A robot's counterbalance cylinder swings on two fixed pins, and something must keep each of its roller bearings from walking off the pin. The pin is 60 mm in diameter and ends flush with the bearing's inner ring, which is 71 mm across its shoulder. Four M8 threads, 16 mm deep, lie in the pin's end on a 36 mm circle. The turning outer ring comes level with the inner one from 89 mm diameter outward. The cylinder's pull goes straight into the pin; only a side load of about 0.5 kN comes this way, when the column swings hard. Coolant mist reaches the place. With two pins on each robot, 2,000 are needed a year.

The job is to overlap the inner ring and touch nothing that turns. A plain disc of 72 mm does both: it covers the whole shoulder of the inner ring, and stays well inside the 89 mm where the outer ring begins.

I cut it by laser from 8 mm S235 plate, tumble it to take off the burr, and paint it. Nothing needs machining, because the disc only has to lie flat. Four 9 mm holes on the 36 mm circle give the M8 screws enough play for laser-cut positions.

A side load of 0.5 kN is small for four M8 screws, so strength doesn't set the thickness. At 8 mm the disc stays flat when the screws are tightened, and an M8 × 20 screw still has 12 mm in the pin's thread.

The part in build123d (millimetres):

```python
"""Retaining plate."""

import math
from build123d import *

CLEAR = {3: 3.4, 4: 4.5, 5: 5.5, 6: 6.6, 8: 9, 10: 11, 12: 13.5, 16: 17.5, 20: 22, 24: 25}
PIN_COLLAR = 8


def polar(r, angle, about=(0, 0)):
    return about[0] + r * math.cos(math.radians(angle)), about[1] + r * math.sin(math.radians(angle))


def circle_of(pcd, count, about=(0, 0), start=None):
    """Points evenly on a pitch circle; they straddle the +x axis unless a start angle is given."""
    return [polar(pcd / 2, (180 / count if start is None else start) + 360 * k / count, about) for k in range(count)]


def disc(d, at=(0, 0)):
    return Pos(*at) * Face(Wire.make_circle(d / 2))


def pad(face, z0, z1, places=(Location(),), mode=Mode.ADD, draft=0):
    """Extrudes a face from z0 to z1 at each place."""
    face = Pos(0, 0, z0) * (face if face.normal_at().Z * (z1 - z0) > 0 else -face)
    way = Vector(0, 0, z1 - z0)
    solid = Solid.extrude_taper(face, way, draft) if draft else Solid.extrude(face, way)
    add([place * solid for place in places], mode=mode)


PIN_HOLES = circle_of(36, 4)


def retainer_outline():
    return (disc(72) - [disc(CLEAR[8], at) for at in PIN_HOLES]).face()


with BuildPart() as plate:
    pad(retainer_outline(), 0, PIN_COLLAR)

result = plate.part
```
